Catches floss round a spinning candy head and collects its wash water.

- Origin: the head's axis, at the top of the support ring the part hangs on; 0° to the right, 90° to the rear.
- Support: M3 nuts on a 290 mm circle at 30°, 150° and 270°; clear bore 275 mm.
- Head: cup 105 mm across, z -47 to -20; coil former 110 mm across, z -72 to -62. About 120 m³/h of air must rise round it, at no more than 3.5 m/s.
- Drive motor: nearest face 143.5 mm from the axis at 90°, z -132 to -56.
- Drain funnel: mouth 56 mm across at x -42, y 92, z -106.
- A ring 180 mm across will be welded to the floor, to keep water outside it.
- Also carries an M6 mist nozzle (25°) and an M6 earth stud (205°), both 112 mm out.
- Food contact, wet, warm. 300 a year.

A round, wet, food-safe vessel at this volume suits spinning: one mandrel, no seam, smooth corners to wipe. The material is 1 mm 304 stainless steel, polished.

The body is 270 mm across. It drops through the 275 mm support and passes the motor with 143.5 - 135 = 8.5 mm to spare. A 304 mm rim rests on the ring and has three 3.4 mm holes. The floor lies 100 mm down, 6 mm above the funnel, with a 5 mm inside radius where sugar would collect.

The floor is open in the middle, 160 mm across. Seen from above, 106 cm² stay open round the 110 mm coil former, so 120 m³/h rises at 3.1 m/s at most. The blank is therefore a ring.

Between the welded ring and the wall a trough 44 mm wide holds the water. The 10 mm drain hole lies in it, 101 mm out, over the funnel. The holes for nozzle (6.2 mm) and stud (6 mm) lie in the same trough.

The floor is too thin for a self-clinching M6 stud: that needs about 1.6 mm of sheet, and here is 1 mm. A plain stainless steel M6 stud is therefore TIG-welded into the 6 mm hole from inside, all round, then ground flush and polished, so that the earth holds and no water leaks past it. The stud is a piece of its own, so the program has only its hole.

CAD program (CadQuery, mm):

```python
"""Bowl. Its bottom is on z = 0."""

import math
import cadquery as cq

CLEAR = {3: 3.4, 4: 4.5, 5: 5.5, 6: 6.6, 8: 9}  # clearance holes


def polar(r, angle):
    return r * math.cos(math.radians(angle)), r * math.sin(math.radians(angle))


BOWL_D = 270
BOWL_RIM = 304
BOWL_DEPTH = 100
BOWL_T = 1
BOWL_OPEN = 160
BOWL_BENDS = (5, 2)
NOZZLE, BOWL_EARTH = polar(112, 25), polar(112, 205)  # in the trough between baffle and wall, which drains into the funnel
FUNNEL = (-42, 92)

r = BOWL_D / 2
low, high = BOWL_BENDS
x_low, z_low = r - BOWL_T - low, BOWL_T + low
x_high, z_high = r + high, BOWL_DEPTH - high

bowl = (
    cq.Workplane("XZ")
    .moveTo(BOWL_OPEN / 2, 0)
    .lineTo(x_low, 0)
    .tangentArcPoint((r, z_low), relative=False)
    .lineTo(r, z_high)
    .tangentArcPoint((x_high, BOWL_DEPTH), relative=False)
    .lineTo(BOWL_RIM / 2, BOWL_DEPTH)
    .lineTo(BOWL_RIM / 2, BOWL_DEPTH + BOWL_T)
    .lineTo(x_high, BOWL_DEPTH + BOWL_T)
    .tangentArcPoint((r - BOWL_T, z_high), relative=False)
    .lineTo(r - BOWL_T, z_low)
    .tangentArcPoint((x_low, BOWL_T), relative=False)
    .lineTo(BOWL_OPEN / 2, BOWL_T)
    .close()
    .revolve(360, (0, 0), (0, 1))
)

bowl = (
    bowl.copyWorkplane(cq.Workplane("XY", origin=(0, 0, BOWL_DEPTH)))
    .polarArray(290 / 2, 30, 360, 3)
    .circle(CLEAR[3] / 2)
    .cutBlind(BOWL_T)
)

# a plain M6 earth stud is TIG-welded into the 6 mm hole
for d, point in ((10, FUNNEL), (6.2, NOZZLE), (6, BOWL_EARTH)):
    bowl = bowl.copyWorkplane(cq.Workplane("XY")).pushPoints([point]).circle(d / 2).cutBlind(BOWL_T)

result = bowl
```
